Four work nests ride on this rotating plate. It turns 90 degrees in 0.6 s, with a peak acceleration of 24 rad/s². Datum: its axis and underside.
- It sits on an 80 mm flange with a 29.96 mm pilot 10 high, six M8 threads on a 66 mm circle, and a 6 mm dowel at radius 33, midway between two threads and in line with a nest centre.
- Nest centres are at radius 150, every 90 degrees. From each centre (x tangential, y toward the axis), M6 screws are at ±(32, -32) and ±(38, 34), and 5 mm dowels at ±(32, -16).
- Nests must stop within 0.2 mm.
- A rim 2 mm thick is fixed round the edge by eight M4 screws with heads 2.2 mm high. The nearest fixed post is at radius 250.
- Each nest holds 1 kg. At one station 204 N presses down, over a fixed support 0.1 mm below.
- 40 a year.

Inertia decides the material. At 486 mm diameter and 10 mm thickness, aluminium weighs 5 kg and has 0.15 kg m², so it takes 3.6 N m to accelerate. Steel would take about 10.

The 204 N, carried by a strip 150 mm wide from the flange's edge, bends the plate about 0.1 mm. It then meets the support, so more thickness would only add inertia. Rim and screw heads bring the radius to 247.2, which leaves 2.8 mm to the post.

Tooling plate is flat as bought. It is milled in one set-up, so pilot bore, dowel holes and nest threads share one position. The 30 mm bore centres the plate. The flange's dowel stands in a radial slot 6.02 mm wide and only clocks it. An m6 dowel is at least 6.004 thick, which leaves it 0.008 each way; the pilot has 0.02 each way in the bore. At worst the two oppose each other, and the nest across from the dowel sits 0.02 + 0.028 x 150/33 = 0.15 mm off, inside the 0.2. Nest dowels are pressed into reamed holes. The M4 rim threads are drilled afterwards in a jig.

The model, in CadQuery:

```python
"""Dial."""

import cadquery as cq

PITCH = {3: 0.5, 4: 0.7, 5: 0.8, 6: 1, 8: 1.25, 10: 1.5, 12: 1.75, 16: 2}
CLEAR = {3: 3.4, 4: 4.5, 5: 5.5, 6: 6.6, 8: 9, 10: 11, 12: 13}
DOWEL_SEAT = {2: 1.98, 3: 2.98, 4: 3.98, 5: 4.98, 6: 5.99}  # reamers that grip an m6 dowel
DOWEL_SLIP = 6.02  # and the one that slips over a 6 mm dowel
DOWEL_PLAY = 1  # each way along a slot of that width
DIAL_D = 486
DIAL_T = 10
DIAL_PILOT = 30
DIAL_PCD = 66
DIAL_DOWEL = (0, DIAL_PCD / 2)  # with the pilot, it puts each nest within 0.15 of its station
RING_FIRST = -13.5
RING_SCREWS = 8
STATION_R = 150
NEST_BOLTS = [(32, -32), (38, 34)]
NEST_DOWEL = (32, -16)
NEST_PLACES = [
    cq.Location((0, 0, 0), (0, 0, 1), 90 * k) * cq.Location((0, -STATION_R, 0)) for k in range(4)
]


def spot(place, x, y):
    """Where a point of a placed piece lies."""
    return (place * cq.Location((x, y, 0))).toTuple()[0][:2]


def tapped(m, start, depth):
    """Blind thread towards -x, drilled three pitches deeper."""
    pitch = PITCH[m]
    thread = cq.Workplane("YZ", origin=start).circle(m / 2).extrude(-depth)
    drill = cq.Workplane("YZ", origin=start).circle((m - pitch) / 2).extrude(-(depth + 3 * pitch))
    return thread.union(drill)


blocks = [
    nest * cq.Location((0, 0, 0), (0, 0, 1), turn) for nest in NEST_PLACES for turn in (0, 180)
]
dial = (
    cq.Workplane("XY")
    .circle(DIAL_D / 2)
    .circle(DIAL_PILOT / 2)
    .extrude(DIAL_T)
    .faces(">Z")
    .workplane(origin=(0, 0, DIAL_T))
    .polarArray(DIAL_PCD / 2, 0, 360, 6)
    .hole(CLEAR[8])
    # radial, so that the dowel only clocks the dial
    .pushPoints([DIAL_DOWEL])
    .slot2D(2 * DOWEL_PLAY + DOWEL_SLIP, DOWEL_SLIP, 90)
    .cutThruAll()
    .pushPoints([spot(b, *bolt) for b in blocks for bolt in NEST_BOLTS])
    .hole(6)
    .pushPoints([spot(b, *NEST_DOWEL) for b in blocks])
    .hole(DOWEL_SEAT[5])
)

ring_screw = tapped(4, (DIAL_D / 2, 0, DIAL_T / 2), 10)
for k in range(RING_SCREWS):
    dial = dial.cut(ring_screw.rotate((0, 0, 0), (0, 0, 1), RING_FIRST + 360 * k / RING_SCREWS))

result = dial
```
